In the head of a talking toy, a small loudspeaker slides upward into two grooved rails. This part closes the rails from below and keeps the speaker from rattling.

Datum: midway between two posts, on their downward faces; x runs from post to post, y toward the rear wall, z up; mm.

- Posts: at x = ±17.3, 4.8 across, cored 1.75.
- Speaker: 28 across, 5.5 g, upright. The lowest point of its rim is at z = 1.4, y = -0.9 to 0.2.
- A foam pad, 10 x 3.5 x 2, goes under the rim, centred on the datum, and has to be stuck on in the right place without measuring.
- Rear wall: radius 51.5 about a point at y = -45.
- Two screw columns, 9 across, stand at (±23.5, -5.5).
- 100,000 a year.

All this clamp does is hold a 5.5 g speaker up against its seat, so a plain flat bar is enough. It is moulded in ABS, 2.2 mm thick, in a two-plate mould without slides.

The bar is 40.4 mm long and 5.8 mm wide with round ends. That covers both posts, and stays clear of the curved wall by about 0.4 mm and of the screw columns by about 0.9 mm. Two 2.5 mm holes take 2.2 mm tapping screws into the posts.

The speaker's rim ends 1.4 mm above the bar and the pad is 2 mm thick, so the foam is squeezed by 0.6 mm and takes up the tolerances of rails and rim. A fence 13.5 mm long and 1.2 mm high stands along the pad's rear edge. The operator pushes the pad against it. The fence lies behind the rim, so it can't touch the speaker.

CAD program (CadQuery, mm):

```python
"""Speaker clamp."""

import math
import cadquery as cq

RIB_DRAFT = 0.6  # degrees, on the fence; the screw holes are straight
PLATE = 2.2  # thickness of the bar
LEAD_IN = 0.4
SPEAKER_CUP = 13.5
SPEAKER_FOAM = (10, 3.5)  # presses the rim up into its seat
SPEAKER_SCREWS = [(-17.3, 45), (17.3, 45)]
SMALL_SCREW = (2.2, 6.5, 1.75, 2.5, 4.8)


def lean(height, angle=RIB_DRAFT):
    """What a drafted face gains over that height."""
    return abs(height) * math.tan(math.radians(angle))


def block(centre, size, height, draft=RIB_DRAFT):
    """A rib or pad standing on the XY plane, of that size at the tip and larger at the root."""
    gain = lean(height, draft)
    return (
        cq.Workplane("XY")
        .center(*centre)
        .rect(size[0] + 2 * gain, size[1] + 2 * gain)
        .extrude(height, taper=draft)
    )


# the foam is stuck on against this fence
fence = block((0, SPEAKER_FOAM[1] / 2 + 0.6), (SPEAKER_CUP, 1), 1.2)

clamp = (
    cq.Workplane("XY")
    .slot2D(2 * SPEAKER_SCREWS[1][0] + SMALL_SCREW[4] + 1, SMALL_SCREW[4] + 1)
    .extrude(-PLATE)
    .union(fence)
    .pushPoints([(x, 0) for x, _ in SPEAKER_SCREWS])
    .cskHole(SMALL_SCREW[3], SMALL_SCREW[3] + 2 * LEAD_IN, 90)
)

result = clamp
```
